In a survey boat's sealed pod, this piece closes an opening in the plastic floor, 64 mm wide and from y = 100 to 173 mm aft of the pod's centre, and takes the heat of two motor controllers, each 26 x 50 mm, centred at (±60, 146). Through the opening pass two M16 sockets at (±20, 146) and four M12 fittings at (±20, 110), (0, 128) and (0, 163). M4 screws hold it to the floor at (±72, 52), (±72, 112) and (±39.5, 170), and a circuit board stands 8 mm above the floor on posts at (±61, 34), (±61, 96), (0, 45) and (0, 86). The outside is open to air and spray, and 30 are made a year.

The controllers sit beside the opening, not over it, so their heat must travel sideways to reach metal that faces the air. That calls for aluminium: 1.5 mm 5052-H32, laser-cut, tumbled and left bright.

The plate is 160 x 154 mm with 8 mm corners. It overlaps the opening by 7 mm or more, which gives the sealant a seat, and one sheet carries controllers, sockets and board.

The fittings' holes are 0.3 mm over their threads: 16.3 and 12.3 mm. Six 4.5 mm holes take the floor screws. The board's posts are clinched standoffs in 4.2 mm holes, so no screw head pierces the seal below.

Under the board the plate has neither heat nor a seal to serve, so I cut two windows there, 36 x 48 mm each. They save 14 g.

The part in FreeCAD (millimetres):

```python
"""Heat plate."""

import FreeCAD as App
import Part
from FreeCAD import Vector

SIDES = (1, -1)  # port, starboard
CLEAR = {3: 3.4, 4: 4.5, 5: 5.5, 6: 6.6}  # clearance holes
CLINCH_STANDOFF_HOLE = 4.2
POD_SCREW_X = 72
HEAT_SCREWS = [(s * x, y) for s in SIDES for x, y in ((POD_SCREW_X, 52), (POD_SCREW_X, 112), (39.5, 170))]
HEAT_T, HEAT_PLATE, HEAT_WINDOW = 1.5, (80, 26, 180), (14, 40, 36, 88)
ESC_Y = 146
PORT_X = 20  # leaves fingers 18 mm or more on two opposite sides of each cable plug that screws on from below
PORTS = {"port motor": (PORT_X, ESC_Y, 16), "starboard motor": (-PORT_X, ESC_Y, 16), "sounder": (PORT_X, 110, 12), "aerial": (-PORT_X, 110, 12),
         "switch": (0, 128, 12), "vent": (0, 163, 12)}  # x, y, thread
BOARD_Y = 65
BOARD_HOLES = [(-61, -31), (61, -31), (-61, 31), (61, 31), (0, -20), (0, 21)]


def window(x, half, y0, y1, radius=6):
    box = Part.makeBox(2 * half, y1 - y0, HEAT_T, Vector(x - half, y0, 0))
    return box.makeFillet(radius, [e for e in box.Edges if e.BoundBox.ZLength > HEAT_T / 2])


STANDOFFS = [(x, y + BOARD_Y) for x, y in BOARD_HOLES]

x0, y0, width, y1 = HEAT_WINDOW
plate = window(0, *HEAT_PLATE, 8)
cuts = [window(s * (x0 + width / 2), width / 2, y0, y1) for s in SIDES]
for places, d in ((HEAT_SCREWS, CLEAR[4]), (STANDOFFS, CLINCH_STANDOFF_HOLE), *(([p[:2]], p[2] + 0.3) for p in PORTS.values())):
    for x, y in places:
        cuts.append(Part.makeCylinder(d / 2, HEAT_T + 2, Vector(x, y, -1)))

result = plate.cut(cuts)
Part.show(result)
```
